- Holds the fan motor of a wall air conditioner in its frame, closes the front of the fan's end wall, and keeps condensate off the motor.
- Datum: fan axis at the end wall's middle; sizes to the right, forward and up.
- Frame: ends at the upright plane through the axis; screws (3.5 mm) at 14 right, 51 down and 54 right, 26 up.
- Motor: 80 mm across, from 5 to 43 right, 0.9 kg, 20 W; rubber rings of 34 mm at 0 and 48 right.
- Coil (about 2.5 kg) stands on the end wall, 48.5 up, to 52 forward.
- Cold pipe bends above the motor drip from 55 up or higher, between 2 left and 30 right. Those in front of it, from 54 forward, hang as low as 27 down and drip straight into the pan.
- Drain pan: from 36 to 78 forward, rim 24 to 40 down.
- Yearly need: 200,000.

Three jobs meet at one place, so one moulding does them. It touches the motor's housing space, hence flame-retardant ABS.

A 2.8 mm side plate completes the end wall and carries the front of the coil's foot. Two half bores, 33.4 mm across, squeeze the 34 mm rubbers against the frame. Two screws at opposite corners pull it home.

A half-round hood joins the two seats, 1.5 mm clear of the motor. Above it a roof runs back from the hood's crown, sloping 3° forward. It reaches 32.5 mm to the right, past the last bend. A 2.5 mm fence along its edges and over the hood keeps water from running off sideways. In front the hood ends in an upright skirt, 26 mm below the axis and over the pan, where the water drops off.

CAD program (OpenSCAD, mm):

```openscad
// Motor clamp. Drips from the bends and branches run down its roof and hood, inside the fence, and fall from the skirt into the pan.
//
// Drawn in the unit's place: the wall is at y = 0, forward is -y, and the brief's datum lies at x = 270, y = -64, z = 108.

$fn = 192;
eps = 0.01;

WALL = 2.5;
DRAFT = 0.6;
MID = -37.5;
END_HALF = 307.5;  // to the middle of the end walls
END_TOP = 156.5;
FAN = [-64, 108];
MOTOR_D = 80;
MOTOR_L = 38;
MOTOR_X = 275;
MOUNT_D = 34;
MOUNT_FLANGE = 3.5;
SQUEEZE = 0.6;
SADDLE_X = MOTOR_X + MOTOR_L + MOUNT_FLANGE + 1.5;
CLAMP_SCREWS = [[284, 57], [324, 134]];
// the drip roof over the motor
ROOF_X = [272.5, 302.5];
ROOF_Y = -8;
ROOF_SLOPE = 3;
FENCE = 2.5;
SKIRT_Z = 82;
COIL_FOOT = [-114.5, 79];
SLAB_ANGLE = 3;
FOOT = [-52, 55];
SEAT_ANGLE = 1;  // the top of the end walls, on which the coil stands
CLEAR = 3.9;

// The section point at a distance from start, in a direction given in degrees.
function along(start, distance, angle) = start + distance * [cos(angle), sin(angle)];

// A section drawn out from x0 to x1; its two ends are drafted away from the split, towards -y or +y.
module bar(x0, x1, way = -1) {
    slope = tan(DRAFT);
    back = FAN[0] - 10 * way;
    front = FAN[0] + 60 * way;
    intersection() {
        rotate([90, 0, 90]) linear_extrude(400) children();
        linear_extrude(200) polygon([
            [x0 - 10 * slope, back],
            [x1 + 10 * slope, back],
            [x1 - 60 * slope, front],
            [x0 + 60 * slope, front],
        ]);
    }
}

// A drafted block on the split plane.
module pad(xs, ys, height, taper = 1) {
    size = [abs(xs[1] - xs[0]), abs(ys[1] - ys[0])];
    inset = 2 * height * tan(taper);
    translate([(xs[0] + xs[1]) / 2, FAN[0], (ys[0] + ys[1]) / 2])
        rotate([90, 0, 0])
            linear_extrude(height, scale = [1 - inset / size[0], 1 - inset / size[1]])
                square(size, center = true);
}

// Closes the front of an end wall, and carries the front of the coil.
module side_plate(x) {
    top = [FAN[0], END_TOP];
    bar(x - 1.4, x + 1.4) polygon([
        [FAN[0], 64.3],
        [-100, 67],
        along(COIL_FOOT, 1, SLAB_ANGLE),
        along(top, FOOT[0] - 1.5, SEAT_ANGLE),
        top,
    ]);
}

// Half round about the motor, with a skirt down to low in front; past carries it over the split plane.
module hood(radius, low, past = 0) {
    h = low - FAN[1];
    translate(FAN) {
        intersection() {
            circle(radius);
            translate([-radius - 1, -radius - 1]) square([radius + 1 + past, 2 * radius + 2]);
        }
        // the skirt, with its sloping underside
        polygon([[0, 0], [-radius, 0], [-radius, h], [0, h - 0.6]]);
    }
}

// A strip from the hood's crown back to the frame, between two heights above the roof's face; past lengthens both ends.
module roof(low, high, past = 0) {
    z = FAN[1] + MOTOR_D / 2 + 3.5;
    front = FAN[0] - past;
    back = ROOF_Y + past;
    drop = past * tan(ROOF_SLOPE);
    rise = (back - FAN[0]) * tan(ROOF_SLOPE);
    polygon([
        [front, z - drop + low],
        [back, z + rise + low],
        [back, z + rise + high],
        [front, z - drop + high],
    ]);
}

x = MID + END_HALF;
r = MOTOR_D / 2 + 1.5;
low_x = CLAMP_SCREWS[0][0];
low_z = CLAMP_SCREWS[0][1];
high_x = CLAMP_SCREWS[1][0];
high_z = CLAMP_SCREWS[1][1];

module clamp() {
    // in front of the split plane
    difference() {
        union() {
            side_plate(x);
            bar(x, SADDLE_X + 1.4) hood(r + 2, SKIRT_Z);
            bar(ROOF_X[1] - 2, ROOF_X[1]) hood(r + 2 + FENCE, SKIRT_Z);
            pad([low_x - 6, low_x + 6], [low_z - 5, FAN[1] - r], WALL);
            pad([SADDLE_X, high_x + 5], [high_z - 5, high_z + 5], WALL);
        }
        bar(x + 1.4, SADDLE_X - 1.4) hood(r, SKIRT_Z - 3, past = eps);

        for (mount_x = [x, SADDLE_X])
            translate([mount_x - 2.5, FAN[0], FAN[1]])
                rotate([0, 90, 0]) cylinder(d = MOUNT_D - SQUEEZE, h = 5);

        for (p = CLAMP_SCREWS)
            translate([p[0], FAN[0] + eps, p[1]])
                rotate([90, 0, 0]) cylinder(d = CLEAR, h = WALL + 2 * eps);
    }

    // the roof, with a fence along both sides
    difference() {
        bar(ROOF_X[0], ROOF_X[1], way = 1) roof(-2, FENCE);
        bar(ROOF_X[0] + 2, ROOF_X[1] - 2, way = 1) roof(0, FENCE + 1, past = 1);
    }
}

clamp();
```
